Fifteen leads rise through the hollow waist of a welding robot. They should twist inside the waist and not at their plugs, so something on the turning part must hold them where they come out.

- Datum: the waist's axis and the top of a cast pad.
- The pad has two M5 threads, 55 mm from the axis and 9 mm to each side. The pad itself begins 40 mm from the axis.
- The leads leave a tube with a 50 mm bore that ends 1 mm below the pad's top.
- A cable tie 7.6 mm wide binds them, and must not slide up or down.
- The waist turns ±168°. Allow for 100 N sideways at the tie.
- No sharp edge toward the leads.
- One for each robot, 800 a year.

The leads need an upright to lean on, in line with the tube's wall so that they don't kink. I place its face 25 mm from the axis, which is the bore's radius.

An angle of 3 mm S235 does this with one bend: a foot 38 mm long on the pad and an upright 26 mm high, both 32 mm wide. It is laser-cut, bent, tumbled to round the edges, and zinc-plated.

The tie sits 15.5 mm above the pad. Notches 8.6 mm high and 6 mm deep in both edges hold it, with 1 mm of play, and leave a neck of 20 mm. The metal above them keeps the tie from slipping off.

The bend carries 100 N × 15.5 mm = 1,550 N mm on a section of 48 mm³, which is 32 MPa. The bend's outer radius of 6 mm also turns a smooth corner toward the leads where they leave the tube.

The model, in build123d:

```python
"""Harness bracket. About the waist's axis: the leads are tied to its upright, so that they twist in the tube and not at their plugs."""

import math
from collections import namedtuple
from build123d import *

Bore = namedtuple("Bore", "face d depth spots over lead", defaults=([(0, 0)], 0, 0))
Tap = namedtuple("Tap", "face m depth spots through fine", defaults=([(0, 0)], False, 0))
Pocket = namedtuple("Pocket", "face length width corner depth over", defaults=(0, 0))
Slot = namedtuple("Slot", "face length width depth over", defaults=(0,))


def facing(normal, x=0, y=0, z=0):
    """The plane through (x, y, z) that looks along the normal."""
    return Plane((x, y, z), x_dir=(0, 1, 0) if normal[0] else (1, 0, 0), z_dir=normal)


def spun(face, angle=0, x=0, y=0):
    """The plane turned about its normal, then shifted along itself."""
    return Plane(face.location * Rot(0, 0, angle) * Pos(x, y))


def polar(radius, angle):
    return radius * math.cos(math.radians(angle)), radius * math.sin(math.radians(angle))


def corners(length, width):
    return [(length / 2, width / 2), (-length / 2, width / 2), (-length / 2, -width / 2), (length / 2, -width / 2)]


UP = (0, 0, 1)
FRONT = (1, 0, 0)
PITCH = {3: 0.5, 4: 0.7, 5: 0.8, 6: 1, 8: 1.25, 10: 1.5, 12: 1.75, 16: 2}
CLEAR = {3: 3.4, 4: 4.5, 5: 5.5, 6: 6.6, 8: 9, 10: 11, 16: 18}
DRAFT = 1.5
TUBE_BORE = 50
HARNESS_ANGLE, HARNESS_Z, HARNESS_T, HARNESS_W, HARNESS_H, HARNESS_FOOT = 50, 224, 3, 32, 26, 63  # bracket that holds the leads over the waist's tube
HARNESS_TIE_W, HARNESS_TIE_Z, HARNESS_NECK = 7.6, 15.5, 20
HARNESS_TAPS = Tap(spun(facing(UP, z=HARNESS_Z), HARNESS_ANGLE), 5, 10, [(HARNESS_FOOT - 8, y) for y in (-9, 9)])


def contour(circles, grow=0):
    """The face inside a chain of arcs (x, y, radius) and their tangents, anticlockwise; a negative radius is hollow."""
    rounds = [(Vector(x, y), radius + grow) for x, y, radius in circles]
    runs = []
    for (a, ra), (b, rb) in zip(rounds, rounds[1:] + rounds[:1]):
        out = Vector(polar(1, math.degrees(math.atan2((b - a).Y, (b - a).X) - math.acos((ra - rb) / (b - a).length))))
        runs.append((a + out * ra, b + out * rb))
    edges = []
    for (start, end), (after, _) in zip(runs, runs[1:] + runs[:1]):
        edges += [Edge.make_line(start, end), Edge.make_tangent_arc(end, end - start, after)]
    return Face(Wire(edges))


def oblong(x, y, length, width, radius):
    """The chain of a rectangle with round corners."""
    return [(x + u, y + v, radius) for u, v in corners(length - 2 * radius, width - 2 * radius)]


def slab(circles, plane, depth, edge=0, grow=0, draft=DRAFT):
    """A contour drawn out from a plane with draft (backward if depth is negative), its far edge rounded."""
    with BuildPart() as body:
        extrude(contour(circles, grow), amount=abs(depth), dir=UP, taper=draft)
        if edge:
            fillet(body.faces().sort_by(Axis.Z)[-1].edges(), edge)
    solid = body.part.solid()
    return (solid if depth > 0 else solid.mirror(Plane.XY)).transform_shape(plane.reverse_transform)


def turned(profile, plane=Plane.XY):
    """A profile of (radius, height) or (radius, height, fillet) revolved about the plane's normal."""
    with BuildPart() as body:
        with BuildSketch(Plane.XZ) as section:
            Polygon(*[point[:2] for point in profile], align=None)
            for r, z, blend in (point for point in profile if len(point) == 3):
                fillet(section.vertices().sort_by_distance((r, z, 0))[0], blend)
        revolve(axis=Axis.Z)
    return body.part.solid().transform_shape(plane.reverse_transform)


def removed(feature):
    """The solids that a machined feature takes away."""
    if isinstance(feature, Pocket):
        return [slab(oblong(0, 0, feature.length, feature.width, feature.corner), feature.face.offset(-feature.depth), feature.depth + feature.over, draft=0)]
    if isinstance(feature, Slot):
        with BuildPart() as tool:
            with BuildSketch(feature.face.offset(feature.over)):
                SlotOverall(feature.length, feature.width)
            extrude(amount=-feature.over - feature.depth)
        return [tool.part]
    if isinstance(feature, Tap):
        pitch = feature.fine or PITCH[feature.m]
        core, floor = (feature.m - pitch) / 2, -feature.depth - 3 * pitch
        end = [(feature.m / 2, floor)] if feature.through else [(feature.m / 2, -feature.depth), (core, -feature.depth), (core, floor)]
        profile = [(0, 1), (feature.m / 2, 1), *end, (0, floor)]
    else:
        r, lead = feature.d / 2, feature.lead
        mouth = [(r + lead, feature.over), *([(r + lead, 0)] if feature.over else []), (r, -lead)] if lead else [(r, feature.over)]
        profile = [(0, feature.over), *mouth, (r, -feature.depth), (0, -feature.depth)]
    tool = turned(profile)
    return [tool.moved(feature.face.location * Pos(*spot)) for spot in feature.spots]


def cut(*features):
    """Machines the features into the piece that is being built."""
    for feature in features:
        add(removed(feature), mode=Mode.SUBTRACT)


HARNESS_HOLES = Bore(facing(UP, z=HARNESS_T), CLEAR[5], HARNESS_T, HARNESS_TAPS.spots)
HARNESS_X, HARNESS_NOTCH = TUBE_BORE / 2, HARNESS_TIE_W + 1

back = HARNESS_X + HARNESS_T
with BuildPart() as bracket:
    with BuildSketch(Plane.XZ) as section:
        Polygon((HARNESS_X, 0), (HARNESS_FOOT, 0), (HARNESS_FOOT, HARNESS_T), (back, HARNESS_T), (back, HARNESS_H), (HARNESS_X, HARNESS_H), align=None)
        fillet(section.vertices().sort_by_distance((HARNESS_X, 0, 0))[0], 2 * HARNESS_T)
        fillet(section.vertices().sort_by_distance((back, HARNESS_T, 0))[0], HARNESS_T)
    extrude(amount=HARNESS_W / 2, both=True)
    with BuildSketch(facing(FRONT, HARNESS_X)), Locations([(y, HARNESS_TIE_Z) for y in (-HARNESS_W / 2, HARNESS_W / 2)]):
        RectangleRounded(HARNESS_W - HARNESS_NECK, HARNESS_NOTCH, 0.5)
    extrude(amount=HARNESS_T, mode=Mode.SUBTRACT)
    cut(HARNESS_HOLES)

result = bracket.part
```
